- One of four legs under the base plate of a desktop scanner; 200 are needed a year.
- Top end: it enters a square socket in the plate's underside, 10.4 × 10.4 with 1.2 corner radii and 0.6 deep. One M3 screw comes down on the socket's centre and reaches 7 mm below the plate's underside.
- Slack leads under the plate hang down to 47 mm below its underside and must stay off the table.
- Load, when someone pushes the head: up to 70 N down on one leg, and 12.5 N sideways at its foot.
- Indoors, dry, 10 to 30 °C. It gets knocked in handling.

The leads hang 47 mm down, so the leg stands 53 mm below the plate, 6 mm more. With the 0.6 mm that enters the socket it is 53.6 long. It is 10 mm square, which leaves 0.2 a side in the socket.

The sideways load bends it by 12.5 × 53 = 660 N·mm, only 4 MPa on a 10 mm square. PLA is ample, and the leg is printed lying on its side, so that a knock bends it along the layers instead of parting them.

The screw needs a metal thread: a 4 mm hole, 9 deep, takes a melted-in insert and leaves room for the screw's tip. Both ends have a 0.4 chamfer, which leads the leg into its socket.

CAD program (CadQuery, mm):

```python
"""Leg, its foot on z = 0; the plate's underside is at z = 53."""

import cadquery as cq

INSERT_D = 4
LEG_INSERT_HOLE = 9
LEAD_IN = 0.4
LEG_W, LEG_H, LEG_R, LEG_SOCKET = 10, 53, 1.2, 0.6

leg = (
    cq.Workplane("XY")
    .box(LEG_W, LEG_W, LEG_H + LEG_SOCKET, centered=(True, True, False))
    .edges("|Z")
    .fillet(LEG_R)
    .faces("<Z or >Z")
    .edges()
    .chamfer(LEAD_IN)
    .faces(">Z")
    .workplane(origin=(0, 0, LEG_H + LEG_SOCKET))
    .hole(INSERT_D, LEG_INSERT_HOLE)  # for an insert
)

result = leg
```
